A compass inside our vehicle's mast reads true only if the mast stands square to the hull. This part sets that angle, and gives the mast a tidy base on the skin.

The hull is a painted aluminium tube, 200 mm across. The mast stands upright on top of it. Its lower body is 36 mm round, with two flats 32 mm apart that face fore and aft. The flats run from 0.5 to 16.5 mm above the skin. A spanner must still hold them while the mast's inner nut is tightened to 40 N·m, so this part does not take that torque.

The mast should stay within 1° of square. No further hole may be made in the pressure hull. The part sits in sea water and sun, and feet may catch on its edges. Quantity: 12 a year.

With no holes allowed, the foot is bonded to the hull, so it needs area more than thickness. I print it in ASA, which stands sunlight, as a curved plate 52 mm wide, 84 mm long and 4 mm thick. Its underside follows the 100 mm hull radius, and its length runs fore and aft to hold the angle.

The hole copies the mast: round, with 0.2 mm of play all round, and two flats 32.2 mm apart. Each mast flat is about 16.5 mm wide, so 0.1 mm of play a side allows 0.1 / 8.25 rad, or 0.7° of turn. That is inside the 1° asked for, and leaves 0.3° for the bonding: from end to end, the foot may stray from the hull's line by 84 × 0.0052 = 0.4 mm.

At 4 mm the plate leaves about 12 mm of the flats showing above it, enough for a spanner. The edges that meet the hull are chamfered by 0.8 mm, so that they are blunt, and the corners of the outline are rounded at 4 mm. The upper rim stands 4 mm above the skin, and feet would catch on it if it were sharp, so it is rounded by 2 mm all round.

The part in CadQuery (millimetres):

```python
"""Mast foot. Heights (z) count from the hull's axis, 100 below the skin; y runs along the hull, and the mast stands at x = y = 0."""

import cadquery as cq

HULL_D = 200
HULL_R = HULL_D / 2
SEAT_R = 99  # with SEAL_T, puts the underside of the mast's body 0.5 above the skin
PRINT_PLAY = 0.2
SEAL_T = 1.5
FITTING_Z = SEAT_R + SEAL_T
MAST_D = 36
MAST_FOOT_W, MAST_FOOT_L, MAST_FOOT_T = 52, 84, 4
MAST_FOOT_ROUND = 2  # on the upper rim, so that feet don't catch
MAST_FLATS, MAST_FOOT_PLAY = 32, 0.1  # the flats take a spanner, and clock the mast in its foot
STUB_BODY = 16


def saddle(r):
    """The hull's skin at that radius, to cut a foot with."""
    return cq.Workplane(cq.Plane((0, 200, 0), (0, 0, -1), (0, -1, 0))).circle(r).extrude(400)


RADOME_Z = FITTING_Z + STUB_BODY

foot = (
    cq.Workplane("XY", origin=(0, 0, HULL_R - 10))
    .rect(MAST_FOOT_W, MAST_FOOT_L)
    .extrude(20)
    .edges("|Z")
    .fillet(4)
    .intersect(saddle(HULL_R + MAST_FOOT_T))
)
foot = foot.faces(">Z").edges().fillet(MAST_FOOT_ROUND)
foot = foot.cut(saddle(HULL_R))
foot = foot.faces().sort(lambda f: f.Area())[-1].edges().chamfer(0.8)  # blunt edge on the hull

mast_hole = (
    cq.Sketch()
    .circle(MAST_D / 2 + PRINT_PLAY)
    .rect(MAST_FOOT_W, MAST_FLATS + 2 * MAST_FOOT_PLAY, mode="i")
)
foot = foot.cut(cq.Workplane("XY").placeSketch(mast_hole).extrude(RADOME_Z))

result = foot
```
